- Two of these guide the rods of a Scotch yoke in a helium cold head: 800 a year.
- Rod: hardened and ground, 9.94 mm, 25 mm stroke at 72 strokes a minute.
- Seat: an aluminium bore of 14 mm with 20 mm of length for the bush, up to a step where it narrows to 11 mm. The bush is pushed in from the mouth and must stay tight.
- Side force: 180 N acts up to 12.5 mm off the rod's axis, and the bushes' middles are 86.5 mm apart: 180 × 12.5 / 86.5 = 26 N.
- Beyond the upper bush the 11 mm bore is a closed pocket, 23.5 mm deep. The rod's end rises into it to 1 mm from the bottom, and the gas there must be able to escape.
- No oil or grease may enter the helium. Life: 10,000 hours.

Running dry for 10,000 hours decides the material: bearing-grade PEEK, filled with carbon, graphite and PTFE. The load is light, 26 N / (10 × 20 mm) = 0.13 MPa.

I turn the bush to 14.09 mm, which is 0.09 mm over its seat, so it is a tight press fit. Pressing closes the bore by about 0.1 mm, so I ream it to 10.1 mm and get 10.0 mm in place. That leaves 0.06 mm for the rod. Reamed to 10.0 mm, it would close to 9.9 mm and grip the rod. A 0.5 mm chamfer on the leading end starts it in the seat.

A channel 2 mm wide is broached along the bore, to 5.6 mm from the axis. It vents the pocket over the upper rod. Without it the rising rod would squeeze that gas towards a fifth of its volume, with only the running gap to escape through.

The length of 20 mm fills the seat.

The model, in CadQuery:

```python
"""Guide bush."""

import cadquery as cq

EDGE = 0.5
BUSH_D, BUSH_TIGHT, BUSH_BORE, BUSH_L, BUSH_VENT = 14, 0.09, 10.1, 20, (2, 5.6)  # pressing in closes the bore to 10

bush = (
    cq.Workplane("XY")
    .circle((BUSH_D + BUSH_TIGHT) / 2)
    .extrude(BUSH_L)
    .faces(">Z")
    .edges()
    .chamfer(EDGE)
    .faces(">Z")
    .workplane()
    .hole(BUSH_BORE)
)
vent = cq.Workplane("XY").box(BUSH_VENT[1], BUSH_VENT[0], BUSH_L, centered=(False, True, False))
bush = bush.cut(vent)  # vents the rod's end

result = bush
```
